This part closes the back of a cleaning robot's frame, ties the tank shelf to the chassis and carries the rear skin; 4,000 are needed a year, for damp indoor use. Measured from the centreline and the chassis top, its outer plane takes M4 skin screws at ±138 (96 and 318 up), ±114 (41 up), ±142 (240 up) and 0 (226 up), the shelf's flange lies 3 mm inside that plane with M4 screws at ±112, 181 up, and the chassis has M5 holes at ±120, 11 mm outside it. A battery 150 wide, reaching from 2 to 182 up, must slide out through the part, a hose elbow on the skin reaches the plane 272 up and as far as 100 left, a cable bundle crosses 318 up, the lower end is let down through an opening in the base cover, 308 wide, reaching 18 outside that plane and with its corners there rounded to 18, and at worst the part carries a full tank's 150 N.

The part has to be mostly opening, yet offer screw points all over its height. One sheet of 3 mm mild steel, laser-cut, bent once and painted against the damp, does that without a tool.

The battery opening is 196 wide and ends 192 above the chassis, which leaves 23 mm at each side of the pack and 10 above it. It runs out through the bottom edge, so the bend leaves two separate feet, each 40 wide, for the M5 screws. They end at ±138, for the round corners of the cover's opening, but reach 18 mm outside the plane, as far as the opening does. Their own corners lie √(2² + 18²) = 18.1 mm from the centre of its 18 mm rounding, so as drawn they have no play to pass it. The feet must be cut 1 mm shorter: √(2² + 17²) = 17.1 mm leaves 0.9 mm, and the M5 heads, which reach 15.8 mm out, still lie on them. Beside the lowest screw holes the two legs keep 2 × 38 × 3 = 228 mm² of steel. Under 150 N that is 0.7 MPa. The feet bear more, as the legs stand 4.5 mm off their flat undersides: 150 × 4.5 = 675 N·mm on 2 × 40 × 3² / 6 = 120 mm³ is 6 MPa. Mild steel yields at 235 MPa, so the screws and openings set the widths, not strength.

A second window, 244 × 68, clears the hose elbow. The bar above it has two slots for a cable tie. In 3 mm sheet an M4 screw would find only four threads, so the nine skin points are 5.4 mm holes for pressed-in nuts.

The part in build123d (millimetres):

```python
"""Rear frame, where it stands in the robot: z is up from the floor, with the chassis top at z = 144; the outer plane is y = -158 and faces -y; left is -x."""

import math
from collections import namedtuple
from functools import cache
from build123d import *

SIDES = (-1, 1)
UP, DOWN, FORE, AFT, LEFT, RIGHT = (0, 0, 1), (0, 0, -1), (0, 1, 0), (0, -1, 0), (-1, 0, 0), (1, 0, 0)
WALL = 3
THIN = 2.5
Plan = namedtuple("Plan", "half taper rear rear_bow rear_corner front front_bow front_corner")
GREY = Plan(239.3, -0.6, -200, 1000, 112, 334, 750, 125)
SKIRT = Plan(242, 0, -198, 1000, 112, 424, 700, 140)
FLAT = Plan(231, 0, -193, 989, 101, 342, 689, 129)
LEAN = ((100, -1), (380, 11), (660, 38))  # height, and how far the skin has leant in there
CREASE_Z = 124
FLAT_Z = 165
DECK_Z = 622
SONAR_Z = 246
SOCKET_Y = 123
SOCKET_BOSSES = ((-26, 13), (26, -13), (-26, -13), (26, 13))
SOCKET_SCREWS = SOCKET_BOSSES[:2]
WINDOW_Z = 338
PORT_Z = 212
PORT_Y = -196
SEAM_Y = 7.5
LID_PIN = 10
LID_PIN_Z = 650
DECK_SCREW_X = 178
LIDS = {"front": 1, "rear": -1}
LID_HINGE_X = 154
FOOT_HOLES = (-2.5, 17)
ARM_HOLES = (30, 72)
TOP_EYE_Y = 125
POD_TILT = 25
POD_DEPTH = 21
POD = Plane((0, 343.5, 567), LEFT, (0, math.cos(math.radians(POD_TILT)), math.sin(math.radians(POD_TILT))))
POD_SCREWS = [(s * 70, v) for s in SIDES for v in (-25, 55)]
CHASSIS_Z, FLOOR_Z, NOSE_Z, NOSE_TOP, PLATE = 139, 144, 85, 90, 3
FRAME_X, FRAME_TOP, TRAY_Z, SHELF_Z, BULKHEAD_Y, REAR_Y, RAIL_Y, RAIL_Z = 194, 619, 210, 345, 218, -158, 283, 597
DRAIN_AT = (-125, -112)
COCK_AT = (-55, -168)
HOLDER_T = 4
BATTERY_HALF = 75
BATTERY_Y = (-85, 171)
STRAP_Y = 45
BATTERY_STOP_X, BATTERY_WAY_Z, BATTERY_GAP = 58, 336, 4
DRIP_X = (-158, -102)
DRIP_T = 1.5
CROSSING = (-9, 133)
BOARD_HOLES = [(u * 60, v * 40) for u in SIDES for v in SIDES]
BOARD_AT = {"Power board": (-115, 310), "Driver board": (115, 310), "Control board": (60, 415)}
COMPUTER_AT, SERVO_AT, DOSER_AT, LIDAR_Y, POST_Y = (-100, 415), (-128, 80), (85, 308), 295, 290
WHEEL_R = 68
AXLE_X = 172
HUB_Z = (6, 55)
RIM_SCREWS = 57
BRAKE_SCREWS = 36
BRAKE_SEAT = -6
CASTER_X = 55
CASTER_Y = 345
BRUSH_X = 178
BRUSH_Y = 356
ROLLER_Y = (170, 242)
HOOD_Z = 84
HOOD_HALF = 203
MOTOR_AT = (99.5, 116)
HATCH_X, HATCH_Y, SPRAY_Y, RISER_AT = -219, (96, 275), 262, (150, 156)
SPRAY_CLIPS = [(x, SPRAY_Y) for x in (-165, 15, 165)] + [(174.5, RISER_AT[1])]
SKIRT_SCREWS = [(sum(HATCH_Y) / 2 + 38 * k, 11) for k in range(-2, 3)]
BLOCK_SCREW_Z = 69
JACK_Y = {"deck": 196, "tool": -115}
GUARD_Y = (112, 264)
HEAD_HALF = 260
SOLE_Z = 8
END_SCREW = (-255, 22)
LATCH_AT = (135, -180)
LATCH_Z = (62, 82)


def shape(*corners):
    """A closed outline through (u, v) or (u, v, radius)."""
    points, runs = [Vector(c[0], c[1]) for c in corners], []
    for k, corner in enumerate(corners):
        p, r = points[k], corner[2] if len(corner) > 2 else 0
        a, b = (points[k - 1] - p).normalized(), (points[(k + 1) % len(points)] - p).normalized()
        half = math.acos(max(-1, min(1, a.dot(b)))) / 2
        runs.append((p + a * (r / math.tan(half)), p + (a + b).normalized() * (r / math.sin(half) - r), p + b * (r / math.tan(half))) if r > 0 else (p,))
    edges = []
    for run, after in zip(runs, runs[1:] + runs[:1]):
        edges += [Edge.make_three_point_arc(*run)] if len(run) == 3 else []
        edges += [Edge.make_line(run[-1], after[0])] if (after[0] - run[-1]).length > 1e-6 else []
    face = Face(Wire(edges))
    return face if face.normal_at().Z > 0 else shape(*corners[::-1])


def both(*corners):
    """An outline that is symmetric about v, from its right half."""
    return shape(*corners, *((-c[0], *c[1:]) for c in corners[::-1]))


def rect(u0, u1, v0, v1, r=0):
    return shape((u0, v0, r), (u1, v0, r), (u1, v1, r), (u0, v1, r))


def oblong(w, h, r=0, at=(0, 0), grow=0):
    return rect(at[0] - w / 2 - grow, at[0] + w / 2 + grow, at[1] - h / 2 - grow, at[1] + h / 2 + grow, r and r + grow)


def disc(d, at=(0, 0)):
    return Face(Wire.make_circle(d / 2, Plane((*at, 0))))


def ring(count, r, start=0):
    return [(r * math.cos(math.radians(start + k * 360 / count)), r * math.sin(math.radians(start + k * 360 / count))) for k in range(count)]


PLANES = {"x": Plane.YZ, "y": Plane.XZ, "z": Plane.XY}  # sketches are in (y, z), (x, z) and (x, y)


def prism(face, on, a, b, draft=0):
    """The sketch drawn out from a to b along an axis, or along a plane's normal; it narrows toward b."""
    plane, sign = (PLANES[on], -1 if on == "y" else 1) if isinstance(on, str) else (on, 1)
    start, way = face.moved(plane.offset(a * sign).location), plane.z_dir * ((b - a) * sign)
    start = start if start.normal_at().dot(way) > 0 else -start
    return Solid.extrude_taper(start, way, draft) if draft else Solid.extrude(start, way)


def pad(faces, on, a, b, draft=0, mode=Mode.ADD):
    add([prism(face, on, a, b, draft) for face in (faces if isinstance(faces, list) else [faces])], mode=mode)


def pocket(faces, on, a, b, draft=0):
    pad(faces, on, a, b, draft, Mode.SUBTRACT)


def trim(face, on, a=-800, b=800, draft=0):
    pad(face, on, a, b, draft, Mode.INTERSECT)


def cut(solids):
    add(solids, mode=Mode.SUBTRACT)


def folded(path, t, on, a, b):
    """Sheet of thickness t that lies left of the path, bent with an inside radius of t."""
    points = [Vector(*p) for p in path]
    ways = [(q - p).normalized() for p, q in zip(points, points[1:])]
    near, far = [], []
    for p, u, v in zip(points, ways[:1] + ways, ways + ways[-1:]):
        turn, across = u.cross(v).Z, Vector(-u.Y - v.Y, u.X + v.X) * (t / (1 + u.dot(v)))
        radii = (0, 0) if abs(turn) < 1e-6 else (2 * t, t) if turn > 0 else (t, 2 * t)
        near.append((p.X, p.Y, radii[0]))
        far.append((p.X + across.X, p.Y + across.Y, radii[1]))
    return prism(shape(*near, *far[::-1]), on, a, b)


def spot(at, z_way=UP, x_way=None):
    return (Plane(at, x_way, z_way) if x_way else Plane(at, z_dir=z_way)).location


def point(place, *local):
    """Where a point of a placed piece or a plane lies in the product."""
    return tuple(((place.location if isinstance(place, Plane) else place) * Pos(*local)).position)


def bores(name, d, start=-0.01, end=None, draft=0, place=Location()):
    """Rounds along each screw of a fixing, measured from under its head; place is where the piece stands."""
    size, way, points = FIXINGS[name]
    end = float(size.split("x")[1]) + 1.5 if end is None else end
    return [prism(disc(d), Plane(at, z_dir=way), start, end, draft).moved(place.inverse()) for at in points]


def holes(name, d, start=-0.01, end=None, draft=0, place=Location()):
    cut(bores(name, d, start, end, draft, place))


def lean(z):
    return sum(v * math.prod((z - b) / (a - b) for b, _ in LEAN if b != a) for a, v in LEAN)


def facing(x, y, z, out):
    """The plane that touches the leaning skin there: u level, v upward."""
    return Plane((x, y, z), (-out[1], out[0], 0), (*out, lean(z + 0.5) - lean(z - 0.5)))


def on_flank(side, y, z, p=GREY):
    a = math.radians(p.taper)
    return facing(side * (p.half + y * math.tan(a) - lean(z)), y, z, (side * math.cos(a), -math.sin(a)))


SOCKET = on_flank(1, SOCKET_Y, SONAR_Z)
NOSE = Plane((0, (SKIRT.front - 1.5 + FLAT.front) / 2, (CREASE_Z + FLAT_Z) / 2), LEFT, (0, FLAT_Z - CREASE_Z, SKIRT.front - 1.5 - FLAT.front))
WHEELS = [spot((s * AXLE_X, 0, WHEEL_R), (s, 0, 0), UP) for s in SIDES]
CAMERAS = [NOSE.offset(-31).location, spot((0, POST_Y, WINDOW_Z), FORE, UP)]
BOARDS = {name: spot((x, BULKHEAD_Y + 8, z), FORE, LEFT) for name, (x, z) in BOARD_AT.items()}
BRUSHES = [spot((s * BRUSH_X, BRUSH_Y, 0), UP, (s, 0, 0)) for s in SIDES]
HATCH_HINGES, LEAF_HOLES = [Pos(HATCH_X - 4, y, HOOD_Z + 4) * Rot(0, 0, -90) for y in (HATCH_Y[0] + 22, HATCH_Y[1] - 22)], [(s * 9, 26) for s in SIDES]
TABS = [on_flank(side, 61 + side * 11, 300) for side in SIDES]
FIXINGS = {
    "base": ("TAPPING 4.2x19", UP, [(s * x, y, CHASSIS_Z) for s in SIDES for x, y in ((183, -130), (185, 287), (110, 287))]),
    "facet": ("ISO7380 M4x8", AFT, [(x, RAIL_Y + WALL, RAIL_Z) for x in (-100, 0, 100)]),
    **{f"tab {k}": ("ISO10642 M3x8", tuple(-tab.z_dir), [point(tab, 0, v, -0.3) for v in (-15, 15)]) for k, tab in enumerate(TABS, 1)},
    "wrap": ("ISO7380 M4x8", FORE, [(s * 138, REAR_Y - WALL, z) for s in SIDES for z in (240, 462)]),
    "panel": ("ISO7380 M4x8", FORE, [(s * x, REAR_Y - WALL, z) for s in SIDES for x, z in ((114, 185), (142, 384))] + [(0, REAR_Y - WALL, 370)]),
    "port": ("TAPPING 2.9x13", FORE, [(s * 48, PORT_Y - THIN, PORT_Z) for s in SIDES]),
    "socket": ("TAPPING 2.9x9.5", tuple(-SOCKET.z_dir), [point(SOCKET, u, v, -7.9) for u, v in SOCKET_SCREWS]),
    "deck": ("ISO7380 M4x8", DOWN, [(s * x, y, DECK_Z) for s in SIDES for x, y in ((159, -66), (159, -40), *((DECK_SCREW_X, y) for y in (66, 135, 200)))]),
    **{f"{lid} hinges": ("ISO7380 M4x8", DOWN, [(s * DECK_SCREW_X, SEAM_Y + way * (LID_PIN + y), DECK_Z) for s in SIDES for y in FOOT_HOLES]) for lid, way in LIDS.items()},
    **{f"{lid} arms": ("TAPPING 2.9x13", UP, [(s * LID_HINGE_X, SEAM_Y + way * (LID_PIN + y), LID_PIN_Z - 7.5) for s in SIDES for y in ARM_HOLES]) for lid, way in LIDS.items()},
    "blocks": ("TAPPING 4.2x16", UP, [(s * 177, y, FRAME_TOP - PLATE) for s in SIDES for y in (-67, -33)]),
    "handle": ("TAPPING 2.9x13", UP, [(s * x, y, DECK_Z) for s in SIDES for x, y in ((178, 50), (178, 110), (178, 175), (160, 239), (45, 259))]),
    "pod": ("ISO7380 M3x8", tuple(-POD.z_dir), [point(POD, *at, 5 - POD_DEPTH) for at in POD_SCREWS]),
    "top eye": ("TAPPING 2.9x13", UP, [(s * 22, TOP_EYE_Y, 643) for s in SIDES]),
    "latches": ("TAPPING 4.2x32", DOWN, [(s * LATCH_AT[0], LATCH_AT[1], LATCH_Z[1] + 1.3) for s in SIDES]),
    "nozzle": ("TAPPING 2.9x13", UP, [(x, -220, SOLE_Z) for x in (-215, -80, 80, 215)]),
    **{f"head end {k}": ("TAPPING 4.2x13", (-s, 0, 0), [(s * (HEAD_HALF - 0.3), *END_SCREW)]) for k, s in enumerate(SIDES, 1)},
    "well": ("TAPPING 2.9x13", DOWN, [(s * 134, 263, DECK_Z) for s in SIDES]),
    "frame": ("ISO7380 M5x8", DOWN, [(s * 176, y, FLOOR_Z + PLATE) for s in SIDES for y in (-64, 42)]),
    "rear feet": ("ISO7380 M5x8", DOWN, [(s * 120, REAR_Y - 11, FLOOR_Z + PLATE) for s in SIDES]),
    "rear frame": ("ISO7380 M4x8", FORE, [(s * 112, REAR_Y, SHELF_Z - 20) for s in SIDES]),
    "strap": ("ISO7380 M5x8", DOWN, [(s * (BATTERY_HALF + BATTERY_GAP + 15), STRAP_Y, FLOOR_Z + 2) for s in SIDES]),
    "battery stops": ("ISO7380 M5x8", DOWN, [(s * BATTERY_STOP_X + u * 9, BATTERY_Y[0] - 15, FLOOR_Z + PLATE) for s in SIDES for u in SIDES]),
    "casters": ("ISO7380 M5x8", UP, [(s * CASTER_X + u * 22, CASTER_Y + v * 22, NOSE_Z - 3) for s in SIDES for u in SIDES for v in SIDES]),
    "brush motors": ("ISO7380 M3x10", UP, [point(at, u, v, NOSE_Z) for at in BRUSHES for u, v in ((-26, -9), (-26, 9), (8, 9))]),
    "jacks": ("ISO7380 M5x8", DOWN, [(s * 25, y, FLOOR_Z + 3) for y in JACK_Y.values() for s in SIDES]),
    "servo drive": ("ISO7380 M4x6", DOWN, [(SERVO_AT[0], SERVO_AT[1] + s * 72, FLOOR_Z + 2) for s in SIDES]),
    "drip hood": ("ISO7380 M4x6", DOWN, [(DRIP_X[0] - 12, y, FLOOR_Z + DRIP_T) for y in (75, 135)]),
    "cock holder": ("ISO7380 M4x8", DOWN, [(COCK_AT[0] + s * 12, -129, FLOOR_Z + HOLDER_T) for s in SIDES]),
    "drain pump": ("ISO7380 M4x6", DOWN, [(DRAIN_AT[0], DRAIN_AT[1] + s * 34, FLOOR_Z + 2) for s in SIDES]),
    "doser": ("ISO7380 M4x8", LEFT, [(FRAME_X, DOSER_AT[0] + s * 15, DOSER_AT[1]) for s in SIDES]),
    "lidar": ("ISO7380 M3x8", UP, [(s * 29, LIDAR_Y, TRAY_Z - 4) for s in SIDES]),
    "nose camera": ("ISO7380 M3x6", tuple(-NOSE.z_dir), [point(CAMERAS[0], s * 41, 0, 3) for s in SIDES]),
    "front camera": ("ISO7380 M3x6", AFT, [point(CAMERAS[1], s * 41, 0, 3) for s in SIDES]),
    "boards": ("ISO7380 M3x6", AFT, [point(at, u, v, 1.6) for at in BOARDS.values() for u, v in BOARD_HOLES]),
    "computer": ("ISO7380 M3x8", AFT, [(COMPUTER_AT[0] + s * 62, BULKHEAD_Y + 4, COMPUTER_AT[1]) for s in SIDES]),
    **{f"rim {k}": ("ISO7380 M3x8", (-s, 0, 0), [point(at, u, v, HUB_Z[1] + 2) for u, v in ring(6, RIM_SCREWS)]) for k, (s, at) in enumerate(zip(SIDES, WHEELS), 1)},
    **{f"brake {k}": ("ISO4762 M4x20", (-s, 0, 0), [point(at, u, v, BRAKE_SEAT) for u, v in ring(3, BRAKE_SCREWS, 60)]) for k, (s, at) in enumerate(zip(SIDES, WHEELS), 1)},
    "roller motor": ("ISO7380 M4x8", LEFT, [(HOOD_HALF + 3, MOTOR_AT[0] + u, MOTOR_AT[1] + v) for u, v in ring(4, 20, 45)]),
    "hatch": ("ISO7380 M3x6", DOWN, [point(at, *hole, -2) for at in HATCH_HINGES for hole in LEAF_HOLES]),
    "skirt": ("ISO7380 M3x4", RIGHT, [(HATCH_X - 2, *at) for at in SKIRT_SCREWS]),
    "brush hubs": ("ISO7380 M3x10", UP, [point(at, 0, 0, 57.5) for at in BRUSHES]),
    "end blocks": ("ISO7380 M4x8", RIGHT, [(-HOOD_HALF - 6, y, BLOCK_SCREW_Z) for y in ROLLER_Y]),
    "guard": ("ISO7380 M3x4", LEFT, [(HOOD_HALF + 4, y + s * 9, 26) for s, y in zip(SIDES, GUARD_Y)]),
    "spray clips": ("ISO7380 M3x4", DOWN, [(*at, HOOD_Z + 2) for at in SPRAY_CLIPS]),
}
CLINCHED = {"M4": (5.4, 6, ("deck", "front hinges", "rear hinges", "wrap", "panel", "rear frame", "end blocks")), "M3": (4.2, 4, ("hatch",))}
NUT_HOLE = {name: hole for hole, _, names in CLINCHED.values() for name in names}
TIES = {
    **{name: ("Sensor tray", (x, y, TRAY_Z + PLATE + r), along) for name, x, y, r, along in (
        ("servo", -111, 225, 5, AFT), ("battery", -128, 225, 5, AFT), ("charge", -145, 225, 5, AFT), ("dock", -162, 225, 5, AFT), ("blower", 110, 225, 3.2, AFT), ("roller", 127, 225, 2.8, AFT),
        ("lifts", 144, 225, 2.5, AFT), ("pumps", 161, 225, 3, AFT), ("brush tray", 90, 275, 2.5, LEFT), ("sonar tray", -60, 278, 2.5, LEFT), ("sonar corner", -160, 274, 2, LEFT))},
    **{name: ("Bulkhead", (x, BULKHEAD_Y + r, z), along) for name, x, z, r, along in (
        ("key low", -25, 385, 2.5, UP), ("key high", -25, 435, 2.5, UP), ("sonar drop", 4, 310, 2.5, DOWN), ("bumper drop", 28, 275, 2.5, DOWN), ("camera rise", -32, 275, 2, UP), ("sonars", 150, 385, 2.7, RIGHT),
        ("levels top", -50, 472, 2, LEFT), ("levels", -170, 467, 2, LEFT), ("tail", 150, 462, 2.5, RIGHT), ("lid high", -142, 575, 3, DOWN), ("lid low", -142, 505, 3, DOWN),
        ("feed high", 146, 560, 3.2, DOWN), ("feed low", 178, 425, 3.2, DOWN), ("charge left", -70, 312, -8.5, RIGHT), ("charge right", 70, 312, -8.5, RIGHT), ("lifts fork", 80, 280, -5.5, LEFT))},
    **{name: ("Chassis plate", (x, y, FLOOR_Z + r), along) for name, x, y, r, along in (
        ("brushes", 45, 280, 2.5, FORE), ("bumper", 20, 280, 2.5, FORE), ("camera", -30, 280, 1.7, AFT), ("crossing", 84, CROSSING[0], CROSSING[1] - FLOOR_Z, LEFT))},
    **{name: (f"{'Right' if side > 0 else 'Left'} frame side", (side * (FRAME_X + 2.4), y, z), along) for name, side, y, z, along in (
        ("flank front", 1, 160, 357, AFT), ("flank rear", 1, 20, 357, AFT), ("tail front", 1, 165, 462, AFT), ("tail side", 1, 25, 462, AFT),
        ("levels side", -1, 165, 462, AFT), ("levels rear", -1, 30, 470, AFT), ("screen front", -1, 180, 520, FORE))},
    "tail bar": ("Rear frame", (60, REAR_Y - 2.4, 462), LEFT), "brush cross": ("Nose bracket", (0, 323, NOSE_TOP + 2), LEFT),
}


def tie_slots(on, name):
    u, v = (k for k in range(3) if k != "xyz".index(on))
    return [oblong(4, 6, 1, (at[u] + s * 5, at[v])) if along[v] else oblong(6, 4, 1, (at[u], at[v] + s * 5)) for plate, at, along in TIES.values() if plate == name for s in SIDES]


@cache
def make_rear_frame():
    with BuildPart() as part:
        add(folded([(REAR_Y - 18, FLOOR_Z), (REAR_Y + PLATE, FLOOR_Z), (REAR_Y + PLATE, 474)], PLATE, "x", -152, 152))
        trim(both((138, 130), (138, 180), (153, 200), (153, 480)), "y")
        pocket([rect(-98, 98, 100, BATTERY_WAY_Z, 15), rect(-122, 122, 382, 450, 12)] + tie_slots("y", "Rear frame"), "y", -200, -150)
        for name, d in (("rear feet", 5.5), ("rear frame", 4.5), ("wrap", NUT_HOLE["wrap"]), ("panel", NUT_HOLE["panel"])):
            holes(name, d)
    return part.part


result = make_rear_frame()
```
